Design the upper part of the right-hand water tank of a window cleaning robot, 50,000 a year; with the sump below it the tank holds 50 ml, only 0.5 N, the user must see the level, and the outside continues the robot's cover. In mm from the robot's centre, z out from the glass, the bay starts at z = 43.7 with walls at x = 81.05 and y = ±46.7, corners of 8, opening 0.6° a side, and the cover's skin runs from x = 120.3 there, leaning in 1.2°, over a 1.5 x 2 bevel to z = 57 and then inward at a 17.5° rise. The floor is a plate from z = 43.7 to 45.2 with edges at x = 82.4 and y = ±45.6 and a 0.3 ridge on its rim, and a rubber plug lies flush in the slope, 14.2 x 27.6 x 2.2 about (100.9, 17.1), with a 9.5 stopper at y = 23, a 3.1 tether stud at y = 8 and a relief 1 high under the last 2.5 of its upper end, toward +y.

Seeing the level asks for a clear plastic, and a closed tank asks for one that welds: copolyester does both. I mould the shell open at its foot, with 1.8 mm walls that draw in by 0.6° toward the front, and cut its outside to the cover's skin. The bay opens the other way, so the gap at the tank's ends grows from 0.15 mm at the foot to 0.4 mm or more at the front.

A rebate round the foot takes the floor plate. The shell starts 0.3 mm above the bay's floor, because it sinks by the height of the ridge when that melts. A front cut to the cover's skin before the weld would end 0.3 mm below it afterwards, so outer face, roof, recess and neck are raised by the same 0.3 mm and come level with the cover as the ridge melts.

The plug lies in a recess 33.5 mm long, nearly 6 mm longer than its flap, so a fingernail gets under the upper end. The filler bore is 9 mm, which squeezes the stopper, and the 2.6 mm tether hole grips its stud. Below the recess the filler has a short neck, cut parallel to the slope. A level cut would trap air under the sloping roof; this way air leaves by the high side until water reaches the low lip.

CAD program (FreeCAD, mm):

```python
"""Tank shell right."""

import math

import FreeCAD as App
import Part
from FreeCAD import Vector

DRAFT, LEAST_DRAFT = 1, 0.6
SEAM_HALF, SEAM_R, SEAM_Z, REVEAL = 120.7, 9.5, 22.5, 0.3
SIDE_DRAFT, SHOULDER_Z, BEVEL_W, BEVEL_H = 1.2, 57, 1.5, 2
CROWN_R, CROWN_Z = 75, 70.7
TANK_X, TANK_HALF, TANK_R, TANK_Z, TANK_PLAY = 81.3, 46.7, 8, 43.7, 0.15
TANK_WALL = 1.8
TANK_FLOOR_T = 1.5
WELD_SKIRT = 0.9
WELD_RIDGE = 0.3
PLUG_X = 100.9
PLUG_Z = 62.4
PLUG_SLOPE = 17.5
PLUG_W = 14.2
PLUG_T = 2.2
RECESS_L = 33.5
RECESS_Y = 19.8
FILLER_Y, FILLER_D, TETHER_Y, TETHER_D, STOPPER_Z = 23, 9, 8, 2.6, 54.5
NECK_DEPTH = 4.6

UP = Vector(0, 0, 1)


def slope(degrees):
    return math.tan(math.radians(degrees))


def oblong(x0, x1, y0, y1, radius, z):
    """A rounded rectangle at height z."""
    xa, xb, ya, yb = x0 + radius, x1 - radius, y0 + radius, y1 - radius
    return Part.Wire([
        Part.makeLine(Vector(xa, y0, z), Vector(xb, y0, z)),
        Part.makeCircle(radius, Vector(xb, ya, z), UP, 270, 360),
        Part.makeLine(Vector(x1, ya, z), Vector(x1, yb, z)),
        Part.makeCircle(radius, Vector(xb, yb, z), UP, 0, 90),
        Part.makeLine(Vector(xb, y1, z), Vector(xa, y1, z)),
        Part.makeCircle(radius, Vector(xa, yb, z), UP, 90, 180),
        Part.makeLine(Vector(x0, yb, z), Vector(x0, ya, z)),
        Part.makeCircle(radius, Vector(xa, ya, z), UP, 180, 270),
    ])


def drafted(outline, start, end, draft=DRAFT):
    """Raises the outline (x0, x1, y0, y1, radius) from z = start to z = end; it narrows on the way, or widens if the draft is negative."""
    x0, x1, y0, y1, radius = outline
    d = (end - start) * slope(draft)
    foot = oblong(x0, x1, y0, y1, radius, start)
    head = oblong(x0 + d, x1 - d, y0 + d, y1 - d, radius - d, end)
    return Part.makeLoft([foot, head], True, True)


def post(x, y, root, tip, diameter, draft=LEAST_DRAFT):
    """A drafted boss or cored pocket down along z, of this diameter at the tip."""
    height = root - tip
    return Part.makeCone(diameter / 2, diameter / 2 + height * slope(draft), height, Vector(x, y, tip))


def shell_outline(inset=0.0, z=SEAM_Z):
    """The rounded square of the cover's side at height z."""
    inset += (z - SEAM_Z) * slope(SIDE_DRAFT)
    half = SEAM_HALF - inset
    return -half, half, -half, half, SEAM_R - inset


def dome(inset, z, crown_z):
    """The front's ruled blend from the rounded square at z to the circle of the crown."""
    inset += (z - SEAM_Z) * slope(SIDE_DRAFT)
    half, straight, spread = SEAM_HALF - inset, SEAM_HALF - SEAM_R, 43
    square, circle = [], []
    for turn in (0, 90, 180, 270):
        side = [Part.makeLine(Vector(half, -straight, z), Vector(half, straight, z)),
                Part.makeCircle(half - straight, Vector(straight, straight, z), UP, 0, 90)]
        crown = [Part.makeCircle(CROWN_R, Vector(0, 0, crown_z), UP, a, b)
                 for a, b in ((-spread, spread), (spread, 90 - spread))]
        square += [e.rotated(Vector(0, 0, 0), UP, turn) for e in side]
        circle += [e.rotated(Vector(0, 0, 0), UP, turn) for e in crown]
    return Part.makeLoft([Part.Wire(square), Part.Wire(circle)], True, True)


def skin():
    """The outer body that cover and tanks are cut from."""
    side = drafted(shell_outline(z=SEAM_Z + REVEAL), SEAM_Z + REVEAL, SHOULDER_Z - BEVEL_H, SIDE_DRAFT)
    bevel = drafted(shell_outline(z=SHOULDER_Z - BEVEL_H), SHOULDER_Z - BEVEL_H, SHOULDER_Z,
                    math.degrees(math.atan(BEVEL_W / BEVEL_H)))
    front = dome(BEVEL_W - BEVEL_H * slope(SIDE_DRAFT), SHOULDER_Z, CROWN_Z)
    return side.fuse(bevel).fuse(front).removeSplitter()


def room(wall):
    """The space inside a wall of this thickness under the skin."""
    side = drafted(shell_outline(wall, SEAM_Z - 1), SEAM_Z - 1, SHOULDER_Z - 0.9 * wall, SIDE_DRAFT)
    front = dome(wall, SHOULDER_Z - 0.9 * wall, CROWN_Z - 1.05 * wall)
    return side.fuse(front).removeSplitter()


def tank_outline(grow=0.0):
    return TANK_X - grow, SEAM_HALF + 20, -TANK_HALF - grow, TANK_HALF + grow, TANK_R + grow


PLUG_FACE = App.Placement(Vector(PLUG_X, 0, PLUG_Z), App.Rotation(Vector(0, 1, 0), PLUG_SLOPE))


def plug_slab(top, bottom):
    """The space between two planes that lie this far under the plug's sloping face."""
    slab = Part.makeBox(100, 100, bottom - top, Vector(-50, -50, -bottom))
    return slab.transformed(PLUG_FACE.toMatrix())


def plug_block(width, length, y, top, bottom, draft):
    """An upright block between two planes that lie this far under the plug's sloping face."""
    outline = (PLUG_X - width / 2, PLUG_X + width / 2, y - length / 2, y + length / 2, width / 2 - 4.8)
    return drafted(outline, STOPPER_Z - 2, CROWN_Z, -draft).common(plug_slab(top, bottom))


def make_tank_shell_right():
    # cut on the slope, so that the air leaves by its high side until the water reaches its low lip
    neck = post(PLUG_X, FILLER_Y, PLUG_Z, STOPPER_Z, FILLER_D + 3).common(plug_slab(-20, NECK_DEPTH))

    water = drafted(tank_outline(-TANK_PLAY - TANK_WALL), TANK_Z, CROWN_Z, LEAST_DRAFT)
    water = water.common(room(TANK_WALL))
    water = water.cut(plug_block(PLUG_W + 3.4, RECESS_L + 3.2, RECESS_Y, -3, PLUG_T + 1.7, LEAST_DRAFT))
    water = water.cut(neck)

    shell = drafted(tank_outline(-TANK_PLAY), TANK_Z, CROWN_Z + 1, LEAST_DRAFT)
    shell = shell.common(skin())
    shell = shell.cut(water)
    # rebate for the floor
    rebate = drafted(tank_outline(-TANK_PLAY - WELD_SKIRT), TANK_Z, TANK_Z + TANK_FLOOR_T)
    rebate = rebate.common(drafted(shell_outline(WELD_SKIRT, TANK_Z), TANK_Z, TANK_Z + TANK_FLOOR_T))
    shell = shell.cut(rebate)
    shell = shell.cut(plug_block(PLUG_W + 0.2, RECESS_L, RECESS_Y, -3, PLUG_T, LEAST_DRAFT))
    shell = shell.cut(post(PLUG_X, FILLER_Y, PLUG_Z, STOPPER_Z, FILLER_D))
    shell = shell.cut(Part.makeCylinder(TETHER_D / 2, PLUG_Z - STOPPER_Z, Vector(PLUG_X, TETHER_Y, STOPPER_Z)))
    # it stands on the unmelted ridge, and sinks level with the cover in the weld
    return shell.removeSplitter().translated(Vector(0, 0, WELD_RIDGE))


result = make_tank_shell_right()
Part.show(result)
```
